Three 1.2 mm brass wires form a lever, and this part joins them to a gear and lets the whole turn. The wires end parallel to its axis, 0.71 mm out and 120 degrees apart. It turns in a fixed brass bearing with a reamed 2 mm hole, 2.1 mm long. From the bearing's front face, a plastic gear with a 2.2 mm bore occupies 0.05 to 1.9 mm forward. Behind the bearing, another gear's teeth pass 1.5 mm from its back face. The lever brings 20 N mm of torque and up to 120 N mm of tilt. It must come out again for service, and 20 are needed a year.

The part has to take solder at one end and run in brass at the other, so it is turned from nickel silver.

The front is a cup 3.4 mm across and 2.5 mm long, with a socket 2.7 mm wide and 2 mm deep. The three wire ends stand in it 0.04 mm from the wall, so solder fills round them. The cup's back face is the shoulder that the gear is pressed against.

The gear's seat is 2.28 mm, to be knurled, 0.08 mm over the bore, so the torque passes without a key. The journal is 1.97 mm, which leaves 0.03 mm of play. Tilt gives 120/0.75 = 160 MPa there.

Behind the bearing, a 1.5 mm groove takes a DIN 6799 clip, which can be pulled off. With 0.8 mm of land beyond it, the end stands 1.25 mm out. A 0.3 mm chamfer adds room to the passing teeth.

CAD program (CadQuery, mm):

```python
"""Arbor. z points forward and depths run backward; the bearing's front face is at z = 1.4."""

import cadquery as cq

EDGE = 0.1  # lead-in on bores and ends
END_PLAY = 0.05
SPUR_BACK = -0.9
SPUR_WIDTH = 1.5
HUB_LENGTH = 0.9
JOURNAL_D = 1.97
CUP_D = 3.4  # the spur wheel is pressed up to it; under the solder
CUP_LENGTH = 2.5
SOCKET_D = 2.7  # takes the three wire ends
SOCKET_DEPTH = 2
KNURL_D = 2.28  # 0.08 tight in the spur wheel; its roots, at 2.08, stay above the journal
KNURL_RAMP = 0.3
GROOVE_D = 1.5  # for a DIN 6799 clip
GROOVE_WIDTH = 0.5
GROOVE_LAND = 0.8  # beyond the groove, as DIN 6799 asks
ARBOR_CHAMFER = 0.3  # more room for the gear teeth that pass behind
CLIP_T = 0.4
BOSS_FRONT = -1.4
ARM_BACK = 0.7
HUB_TOP = SPUR_BACK - SPUR_WIDTH - HUB_LENGTH
ARBOR_TOP = HUB_TOP - CUP_LENGTH
KNURL_END = BOSS_FRONT - END_PLAY
CLIP_BACK = ARM_BACK + END_PLAY + CLIP_T
ARBOR_END = CLIP_BACK + GROOVE_LAND

ARBOR = [
    (0, -ARBOR_END),
    (JOURNAL_D / 2, -ARBOR_END),
    (JOURNAL_D / 2, -KNURL_END),
    (KNURL_D / 2, KNURL_RAMP - KNURL_END),
    (KNURL_D / 2, -HUB_TOP),
    (CUP_D / 2, -HUB_TOP),
    (CUP_D / 2, -ARBOR_TOP),
    (0, -ARBOR_TOP),
]

groove = (
    cq.Workplane("XY", origin=(0, 0, -CLIP_BACK))
    .circle(KNURL_D / 2)
    .circle(GROOVE_D / 2)
    .extrude(GROOVE_WIDTH)
)

arbor = (
    cq.Workplane("XZ")
    .polyline(ARBOR)
    .close()
    .revolve(360, (0, 0), (0, 1))
    .cut(groove)
    .faces(">Z")
    .workplane()
    .hole(SOCKET_D, SOCKET_DEPTH)
)
arbor = arbor.faces(">Z").edges(cq.selectors.RadiusNthSelector(0)).chamfer(EDGE)
arbor = arbor.faces("<Z").edges().chamfer(ARBOR_CHAMFER)

result = arbor
```
